A frameless motor sits in a tubular aluminium case inside a robot's wrist. This part closes the rear end, carries the shaft's rear bearing and holds the brake. Distances are from the case's end face, positive into the case.
- Case: 42 mm outside, 38.04 mm bore
- Bearing 6 x 13 x 5, from −0.5 to +4.5; its outer ring is bonded
- End windings begin at +6.5 and need 1.5 mm of air
- Brake and encoder, 39 mm across, mount from −1.5 outward by three M2 screws on a 32 mm circle, which reach 5 mm past the brake's face
- Brake torque 0.25 N·m; shaft speed 8333 rpm
- There is no room for screws into the case's 2 mm wall
- 400 a year

With a 2 mm case wall, the plate has to hold by its fit. A 38.12 mm spigot goes into the 38.04 mm bore with 0.08 mm of interference. Even if the case took all the stretch, it would see 0.08 / 38 x 71 000 = 150 MPa, well within 7075, and the brake's 0.25 N·m is little for such a fit.

The plate is turned from the same aluminium as the case, so heat does not loosen it. A 1.5 mm flange, 42 mm across, stops on the case's end and gives the brake its face. The whole is 6 mm thick, which leaves 2 mm to the windings and lets the M2 threads run through.

The bearing's pocket is 13.04 mm across for the adhesive and 0.3 mm deeper than the bearing, so the bearing can settle along the shaft before the bond sets. An 11 mm hole lets the shaft through.

The model, in CadQuery:

```python
"""Twist end plate. z points into the case, whose end face lies at z = -2.5."""

import cadquery as cq

LEAD = 0.5
BOND = 0.04
PRESS = 0.08
FLOAT = 0.3
TWIST_MOTOR_OD = 38
TWIST_BRAKE_PCD, TWIST_BRAKE_SCREW = 32, 2
TWIST_REAR = -4
TWIST_BACK_OD, TWIST_BACK_WIDTH = 13, 5
TWIST_CASE_D = 42


def make_twist_end_plate():
    low, top, seat = TWIST_REAR, TWIST_REAR + 1 + TWIST_BACK_WIDTH, TWIST_MOTOR_OD + BOND + PRESS
    return (
        cq.Workplane("XY", origin=(0, 0, low))
        .circle(TWIST_CASE_D / 2)
        .extrude(1.5)
        .faces(">Z")
        .workplane()
        .circle(seat / 2)
        .extrude(top - low - 1.5)
        .faces(">Z")
        .edges()
        .chamfer(LEAD)
        .faces(">Z")
        .workplane()
        .cboreHole(11, TWIST_BACK_OD + BOND, top - (low + 1 - FLOAT))
        .faces(">Z")
        .edges(cq.selectors.RadiusNthSelector(0))
        .chamfer(0.3)
        .faces(">Z")
        .workplane(origin=(0, 0, top))
        .polarArray(TWIST_BRAKE_PCD / 2, 0, 360, 3)
        .hole(TWIST_BRAKE_SCREW)
    )


result = make_twist_end_plate()
```
